The head of a benchtop drill press joins column, spindle and motor. Sizes in mm from the column's axis: x toward the motor, y away from the handles, z up from the underside round the quill.

- Column: 60 diameter, ending at z 108.
- Quill: 40 diameter at x -156, top at z 117; feeds 60 down against 1,000 N.
- Drive sleeve: two 6004 bearings above the quill, z 123 to 151.
- Feed shaft: along y at x -126.55, z 36; journal 25, tail 14. Faces for depth ring and spring cap: y -37 and 37.
- Motor: sliding rods of 16 at y ±46, z 38; its plate stops at x 38. A spring behind the rod at y 46 seats at x -87.
- Belt arm: pivot 14 at x -47, y -16. Arm and belt tray stand at z 124.
- Switch box: on y 37, at x -62, z 72.

10,000 a year.

The head must keep column, quill and sleeve bearings in line under 1,000 N at 156 mm, which is 156 N m. It is one cored, sand-cast grey iron box with 5 mm walls, so all bores are cut in one piece.

The column enters 112 mm, up to a 4 mm ledge that carries the head. The socket bears on two bands, about 36 and 30 mm long. Their middles are 79 mm apart, so each takes 156 / 0.079 = 2.0 kN.

The quill is guided over the lowest 80 mm, and at full feed 57 mm of it is still inside. Above it, a 42 mm seat with two circlip grooves holds the 28 mm bearing stack, which keeps belt pull off the quill.

The rod at y 46 has a bore 124 mm deep, with room for its spring. The pad where the iron is poured in is machined at x 38 as the motor's stop.

CAD program (build123d, mm):

```python
"""Head."""

from math import isclose, radians, tan
from build123d import *

X, Y, Z = Vector(1, 0, 0), Vector(0, 1, 0), Vector(0, 0, 1)
CUT, ON_BASE = Mode.SUBTRACT, (Align.CENTER, Align.CENTER, Align.MIN)
EDGE_BREAK = 0.5
WALL = 5
DRAFT = 2
CAST_R = 2.5
BLEND = 2
SCRIBE = 0.3
LEAD_IN = 0.5
B6004 = (20, 42, 12)
BORE_CLIP = (36, 44.5, 1.75)
CLIP_PLAY = 0.1
MODULE = 1.5
COLUMN_D, COLUMN_Z, COLUMN_L = 60, 45, 665
THROAT = 126
SPINDLE_X = -THROAT - COLUMN_D / 2
HEAD_Z, HEAD_H, HEAD_X, HEAD_W = 602, 124, (-185, 37), (59, 75)
HEAD_STEP, HEAD_STEP_X, HEAD_DECK = 19, (-112, -74), 6
HEAD_STOCK, HEAD_RIDGE, HEAD_DRAFT, CORE_PRINT = 3, 2.5, 1.2, 30
GATE_X, GATE_H, GATE_PAD = HEAD_X[1] + 1, 98, 44  # the pad from which the gate is dressed off
SOCKET_D, SOCKET_DROP, QUILL_BARREL, PINION_BARREL = 72, 4, 54, 37
SOCKET_RIB = (16, 2)  # down the socket's front: width, height before the core trims it
SOCKET_DEPTH = COLUMN_Z + COLUMN_L - HEAD_Z + SOCKET_DROP
QUILL_ROOM, COLUMN_ROOM, COLUMN_LEDGE = (80, 108), (32, 78), 4
HEAD_SCREW_H = (6.5, 93)
HEAD_SCREW_OUT = 41
SCREW_BOSS = 17
ROD_BOSS_X, ROD_BOSS_OUT, ROD_BOSS_H, ROD_BOSS_R = 5, 62, 26, 3.5
ROD_Y = 46
ROD_H = 38
ROD_D = 16
ROD_KNOB_X = 21
GUIDE_BOSS_X = -93
GUIDE_FLOOR_X = -87
ROD_PIN_X = 10
ROD_PIN = (3, 24)
INDEX_X, INDEX_H, INDEX_R = (-168, -154), 13, 3
GUIDE_H = 12
TRAY_SCREWS, TRAY_TAP = [(-112, 21), (-112, -21), (27, 27), (27, -27)], 20
QUILL_D = 40
SLEEVE_Z = 725
SLEEVE_SPACER = 4
BARREL_H = 156
SLEEVE_STACK = 2 * B6004[2] + SLEEVE_SPACER
SLEEVE_GROOVES = (SLEEVE_Z - HEAD_Z - BORE_CLIP[2], SLEEVE_Z - HEAD_Z + SLEEVE_STACK)
PINION_TEETH, PINION_SHIFT, PINION_W, PINION_H = 14, 0.3, 22, 36  # teeth
PINION_R = MODULE * PINION_TEETH / 2
PINION_X = SPINDLE_X + QUILL_D / 2 - MODULE + PINION_R + PINION_SHIFT * MODULE
FEED_BOSS_D, FEED_FACE = 62, 37
JOURNAL_D = 25
TAIL_D = 14
JOURNAL_BORE = FEED_FACE + PINION_W / 2 + 2
STOP_PIN_R = 24
STOP_PIN = (5, 16)
CAP_FACE = 37
CAP_SEAT = 54
CAP_D = 50
CAP_NOTCH = (5, 3.5)
CAP_LUG = 21
PIVOT, PIVOT_D, PIVOT_L, PIVOT_BOSS, PIVOT_BOSS_H, PIVOT_BOSS_R = (-47, -16), 14, 38, 24, 36, 8
BOX_X = -62
BOX_Y = CAP_FACE
BOX_Z = 674
BOX_PAD = (58, 58, 5)
BOX_TAP = 11
BOX_PAD_UP = 15
BOX_SCREWS = [(-20, 37), (16, -6), (16, 37)]
EARTH_SCREWS = [(-16, 8), (-16, 21), (-16, -5)]


def at(origin, way=Z, x_dir=None):
    """A place whose z axis points along way."""
    return Plane(origin, x_dir or (Y if abs(way.X) > 0.999 else X - way * way.X), way).location


def boss(start, way, d, length, taper=0, mode=Mode.ADD):
    with BuildSketch(Plane(at(start, way))) as disc:
        Circle(d / 2)
    extrude(disc.sketch, length, taper=taper, mode=mode)


def drill(start, way, d, depth):
    boss(start, way, d, depth, mode=CUT)


def bore(mouth, way, d, depth):
    """A fitting hole with a lead-in."""
    drill(mouth, way, d, depth)
    with Locations(at(mouth, way)):
        Cone(d / 2 + LEAD_IN, d / 2 - LEAD_IN, 2 * LEAD_IN, align=ON_BASE, mode=CUT)


def block(xs, ys, zs, r=0, along=Axis.Z, mode=Mode.ADD):
    """A box between limits; its edges along one axis (or all, with None) are rounded."""
    with BuildPart() as box:
        with Locations((sum(xs) / 2, sum(ys) / 2, sum(zs) / 2)):
            Box(*(abs(b - a) for a, b in (xs, ys, zs)))
        if r:
            fillet(box.edges().filter_by(along) if along else box.edges(), r)
    add(box.part, mode=mode)


def pad(centre, length, width, r, height, taper=0, way=Z, mode=Mode.ADD):
    """A rounded rectangle, extruded with draft."""
    with BuildSketch(Plane(at(centre, way))) as outline:
        RectangleRounded(length, width, r)
    extrude(outline.sketch, height, taper=taper, mode=mode)


def prism(plane, points, span, r=0, mode=Mode.ADD, taper=0):
    """A polygon, extruded between two distances from its plane."""
    with BuildSketch(plane.offset(min(span))) as outline:
        Polygon(*points, align=None)
        if r:
            fillet(outline.vertices(), r)
    extrude(outline.sketch, max(span) - min(span), dir=plane.z_dir, taper=taper, mode=mode)


def parted(outline, half_width, mode=Mode.ADD):
    """An outline on a parting at y = 0, extruded with draft to both sides."""
    with BuildPart() as body:
        extrude(outline, half_width, dir=Y)
        draft(body.faces().sort_by(Axis.Y)[1:-1], Plane.ZX, HEAD_DRAFT)
        mirror(about=Plane.XZ)
    add(body.part, mode=mode)


def barrel(middle, way, d, length):
    """A cylinder that lies in a parting on y = 0, with draft on its ends."""
    with BuildPart() as body:
        boss(middle - way * length / 2, way, d, length)
        ridge, eave = length / 2, length / 2 - d / 45
        prism(Plane(middle, way, way.cross(Y)), [(ridge, 0), (eave, d), (-eave, d), (-ridge, 0), (-eave, -d), (eave, -d)], (-d, d), mode=Mode.INTERSECT)
    return body.part


def hollow_corners(part, hollow=True):
    """The edges along which two faces meet in an inside corner, or else in an outside one."""
    normals = {}
    for face in part.faces():
        for edge in face.edges():
            normals.setdefault(edge, []).append(face.normal_at(edge @ 0.5))
    return ShapeList(edge for edge, n in normals.items() if n[0].dot(n[-1]) < 0.95 and part.is_inside(edge @ 0.5 + (n[0] - n[-1]) / 20) == hollow)


def level_faces(part, point, way=Z):
    """The flat faces that lie level with a point, and look along way."""
    return part.faces().filter_by(GeomType.PLANE).filter_by(lambda face: abs((face.center() - point).dot(way)) < 0.001 and isclose(face.normal_at().dot(way), 1))


def cast_boss(root, way, d, length, r=BLEND, mode=Mode.ADD):
    """A drafted boss with a fillet round its root."""
    with BuildPart() as body:
        boss((0, 0, 0), Z, d, length, DRAFT)
        boss((0, 0, 0), -Z, d + 2 * r, r)
        fillet(hollow_corners(body.part), r)
    add(at(root, way) * body.part, mode=mode)


def wide(width, middle=0):
    return (middle - width / 2, middle + width / 2)


def head_sides(inset=0, mode=Mode.ADD):
    """The wedge between the head's two sides, which part toward the rear."""
    (front, rear), (front_w, rear_w), past = HEAD_X, HEAD_W, 40
    spread = past * (rear_w - front_w) / (rear - front)
    half = [(front - past, (front_w - spread) / 2 - inset), (rear + past, (rear_w + spread) / 2 - inset)]
    prism(Plane.XY, [(x, -y) for x, y in half] + half[::-1], (-past, HEAD_H + past), mode=mode)


def side_faces(part):
    return part.faces().filter_by(GeomType.PLANE).filter_by(lambda face: 0.99 < abs(face.normal_at().Y) < 0.9999)


def head_barrels():
    """The column's socket with its screw boss and rib, the gate's pad, the barrel of the drive sleeve, and the fillets that blend them into the head."""
    (front, rear), s, eave = HEAD_X, HEAD_STOCK, HEAD_W[1] / 2 * tan(radians(HEAD_DRAFT))
    with BuildPart() as socket:
        add(barrel(Z * HEAD_STEP, Z, SOCKET_D, 2 * (HEAD_STEP + SOCKET_DROP + s)))
        boss((0, HEAD_SCREW_OUT, HEAD_SCREW_H[0]), -Y, SCREW_BOSS - 1, 2 * WALL, -DRAFT)
        fillet(hollow_corners(socket.part), BLEND)
        with BuildSketch(Plane.XZ, mode=Mode.PRIVATE) as side:
            with Locations((-SOCKET_D / 2, -SOCKET_DROP - s / 2)):
                Rectangle(2 * SOCKET_RIB[1], HEAD_STEP + SOCKET_DROP + 2 * s, align=(Align.CENTER, Align.MIN))
        parted(side.sketch, SOCKET_RIB[0] / 2)
    with BuildPart() as blends:
        cast_boss((0, 0, HEAD_STEP + eave), -Z, SOCKET_D - 0.2, WALL, CAST_R)
        cast_boss((SPINDLE_X, 0, HEAD_H + HEAD_RIDGE - eave), Z, QUILL_BARREL - 0.2, WALL, CAST_R)
        block((front + 0.5, rear - 0.5), wide(HEAD_W[1]), (0, BARREL_H), mode=Mode.INTERSECT)
        head_sides(BLEND + 0.2, Mode.INTERSECT)
    with BuildPart() as gate:
        add(barrel(Vector(rear, 0, GATE_H), X, GATE_PAD, 2 * s + 1))
        cast_boss((rear - eave, 0, GATE_H), X, GATE_PAD - 0.2, s, CAST_R)
    return [socket.part, gate.part, barrel(Vector(SPINDLE_X, 0, HEAD_H), Z, QUILL_BARREL, 2 * (BARREL_H - HEAD_H + s)), blends.part]


def head_casting():
    """Grey iron, parted on y = 0, with stock on its seats. Origin: the column's axis, level with the finished underside round the quill."""
    (front, rear), s, top = HEAD_X, HEAD_STOCK, HEAD_H + HEAD_RIDGE
    with BuildPart() as head:
        head_sides()
        with BuildSketch(Plane.XZ.offset(FEED_FACE + s)) as feed_boss:
            with Locations((PINION_X, PINION_H)):
                Circle(FEED_BOSS_D / 2)
            with Locations((sum(INDEX_X) / 2, PINION_H)):
                Rectangle(INDEX_X[1] - INDEX_X[0], INDEX_H)
            fillet(feed_boss.vertices().sort_by(Axis.X)[:4], INDEX_R)
        extrude(amount=3 * WALL, dir=Y, taper=-DRAFT)
        with BuildSketch(Plane.XZ.offset(-CAP_FACE - s)):  # seats of spring cap, guide screw and switch box
            with Locations((PINION_X, PINION_H)):
                Circle(CAP_SEAT / 2)
            SlotCenterPoint(((SPINDLE_X + PINION_X) / 2, (GUIDE_H + PINION_H) / 2), (SPINDLE_X, GUIDE_H), SCREW_BOSS)
            with Locations((BOX_X, BOX_Z + BOX_PAD_UP - HEAD_Z)):
                RectangleRounded(*BOX_PAD)
        extrude(amount=3 * WALL, dir=-Y, taper=-DRAFT)
        boss((0, HEAD_SCREW_OUT, HEAD_SCREW_H[1]), -Y, SCREW_BOSS, 2 * WALL, -DRAFT)
        for start, side in ((ROD_BOSS_X, -1), (GUIDE_BOSS_X, 1)):
            length = rear + 2 * WALL - start
            middle = (start + length / 2, side * ROD_BOSS_OUT, ROD_H)
            pad(middle, length, ROD_BOSS_H, ROD_BOSS_R, ROD_BOSS_OUT, -HEAD_DRAFT, -Y * side)
            fillet(head.faces().sort_by_distance(middle)[0].edges(), CAST_R)
        fillet([edge for face in side_faces(head) for wire in face.inner_wires() for edge in wire.edges()], BLEND)
        with BuildSketch(Plane.XZ, mode=Mode.PRIVATE) as side:
            Polygon((front, -s), (HEAD_STEP_X[0] - 2 * s, -s), (HEAD_STEP_X[1], HEAD_STEP), (rear, HEAD_STEP), (rear, top), (front, top), align=None)
        parted(side.sketch, ROD_BOSS_OUT + 1, Mode.INTERSECT)
        rim = head.edges().filter_by(GeomType.LINE).filter_by(lambda edge: edge.length > HEAD_STEP and edge.center().X < 0)
        fillet([edge for face in side_faces(head) for edge in face.outer_wire().edges() if edge in rim], BLEND)
        for body in head_barrels():
            add(body)
    return head.part


def head_room():
    """The cored inside, open below. It leaves barrels for quill and pinion, two bands round the column and a boss for the arm's pivot"""
    front, rear, ceiling = HEAD_X[0] + WALL, HEAD_X[1] - WALL, HEAD_H + HEAD_RIDGE - HEAD_DECK
    quill, screws, column = SPINDLE_X + QUILL_D / 2 + WALL, TRAY_SCREWS[0][0] + SCREW_BOSS / 2, -SOCKET_D / 2 - 1
    with BuildPart() as room:
        with BuildSketch(Plane.XZ, mode=Mode.PRIVATE) as side:
            Polygon((quill, -CORE_PRINT), (column, -CORE_PRINT), *[(x, COLUMN_ROOM[0]) for x in (column, rear)], *[(x, COLUMN_ROOM[1]) for x in (rear, column)],
                    (column, ceiling), (screws, ceiling), *[(x, QUILL_ROOM[1]) for x in (screws, front)], *[(x, QUILL_ROOM[0]) for x in (front, quill)], align=None)
            with Locations((PINION_X, PINION_H)):
                Circle(PINION_BARREL / 2, mode=CUT)
            fillet(side.vertices(), WALL)
        parted(side.sketch, HEAD_W[1] / 2)
        head_sides(WALL, Mode.INTERSECT)
        fillet([edge for face in side_faces(room) for edge in face.edges()], CAST_R)
        with BuildPart(mode=CUT) as pivot_boss:
            pad((PIVOT[0] + WALL, PIVOT[1] + PIVOT_BOSS / 2, HEAD_H), PIVOT_BOSS + 2 * WALL, 2 * PIVOT_BOSS_H, 2 * WALL, HEAD_W[1] / 2, -HEAD_DRAFT, -Y)
            fillet(pivot_boss.edges().group_by(Axis.Y)[-1], PIVOT_BOSS_R)
        fillet(hollow_corners(room.part, False), BLEND)
    return room.part


def head_rims(part):
    """The faces that a hand meets: round the quill, under the column's socket, and on the feed boss."""
    return [level_faces(part, way * out, way)[0] for way, out in ((-Z, 0), (-Z, SOCKET_DROP), (-Y, FEED_FACE))]


def head_faced():
    s = HEAD_STOCK
    with BuildPart() as head:
        add(head_casting())
        add(head_room(), mode=CUT)
        block((HEAD_X[0], HEAD_STEP_X[1]), wide(HEAD_W[1]), (-s, 0), mode=CUT)
        drill((0, 0, -SOCKET_DROP), -Z, SOCKET_D + 2 * s, s)
        block((HEAD_X[0], HEAD_STEP_X[1]), (-FEED_FACE - s, -FEED_FACE), (0, HEAD_H), mode=CUT)
        chamfer([edge for face in head_rims(head.part) for edge in face.edges()], EDGE_BREAK)
    return head.part


feed, s = Vector(PINION_X, 0, PINION_H), HEAD_STOCK
with BuildPart() as head:
    add(head_faced())
    # Faces
    drill((GATE_X, 0, GATE_H), X, GATE_PAD + 2 * s, s)
    drill((SPINDLE_X, 0, BARREL_H), Z, QUILL_BARREL + s, s)
    prism(Plane.YZ, [(SCRIBE - FEED_FACE, PINION_H), *[(-FEED_FACE - SCRIBE, z) for z in wide(4 * SCRIBE, PINION_H)]], (HEAD_X[0], PINION_X), mode=CUT)
    with BuildSketch(Plane.XZ.offset(-CAP_FACE)):  # a lug stays for the spring cap's notch
        before, above = GUIDE_BOSS_X - BLEND, ROD_H + ROD_BOSS_H / 2 + BLEND
        Polygon((HEAD_X[0], 0), (before, 0), (before, above), (-SCREW_BOSS, above), (-SCREW_BOSS, HEAD_H), (HEAD_X[0], HEAD_H), align=None)
        with Locations((PINION_X, PINION_H + CAP_LUG)):
            Rectangle(CAP_NOTCH[0] - 0.2, CAP_D, align=(Align.CENTER, Align.MIN), mode=CUT)
    extrude(amount=s, dir=Y, mode=CUT)
    for place, d in ((PIVOT, PIVOT_BOSS + 1), *[(p, SCREW_BOSS - 1) for p in TRAY_SCREWS]):
        drill((*place, HEAD_H), Z, d, s)
    # Bores
    bore((0, 0, -SOCKET_DROP), Z, COLUMN_D, SOCKET_DEPTH)
    drill((0, 0, 0), Z, COLUMN_D - 2 * COLUMN_LEDGE, BARREL_H)
    bore((SPINDLE_X, 0, 0), Z, QUILL_D, BARREL_H)
    bore((SPINDLE_X, 0, BARREL_H), -Z, B6004[1], BARREL_H - sum(QUILL_ROOM) / 2)  # H7: the standing rings slide in
    for z in SLEEVE_GROOVES:
        drill((SPINDLE_X, 0, z), Z, BORE_CLIP[1], BORE_CLIP[2] + CLIP_PLAY)
    bore(feed - Y * FEED_FACE, Y, JOURNAL_D, JOURNAL_BORE)
    drill(feed, Y, TAIL_D, CAP_FACE)
    drill(feed - Y * FEED_FACE + Z * STOP_PIN_R, Y, STOP_PIN[0], STOP_PIN[1] / 2)
    drill((*PIVOT, HEAD_H), -Z, PIVOT_D, PIVOT_L)
    for end, side in ((0, -1), (GUIDE_FLOOR_X, 1)):
        drill((HEAD_X[1], side * ROD_Y, ROD_H), -X, ROD_D, HEAD_X[1] - end)
        drill((ROD_KNOB_X, side * ROD_Y, ROD_H), Y * side, 8, ROD_BOSS_OUT)
    drill((ROD_PIN_X, ROD_Y + ROD_D / 2, 0), Z, ROD_PIN[0], HEAD_H)
    # Tapped holes
    drill((SPINDLE_X, 0, GUIDE_H), Y, 8, CAP_FACE)
    for z in HEAD_SCREW_H:
        drill((0, 0, z), Y, 8, HEAD_SCREW_OUT)
    for x, y in TRAY_SCREWS:
        drill((x, y, HEAD_H), -Z, 6, TRAY_TAP)
        drill((x, y, HEAD_H), -Z, 5, TRAY_TAP + 2)
    for x, z in BOX_SCREWS + EARTH_SCREWS:
        drill((BOX_X + x, BOX_Y, BOX_Z - HEAD_Z + z), -Y, 4, BOX_TAP)

result = head.part
```
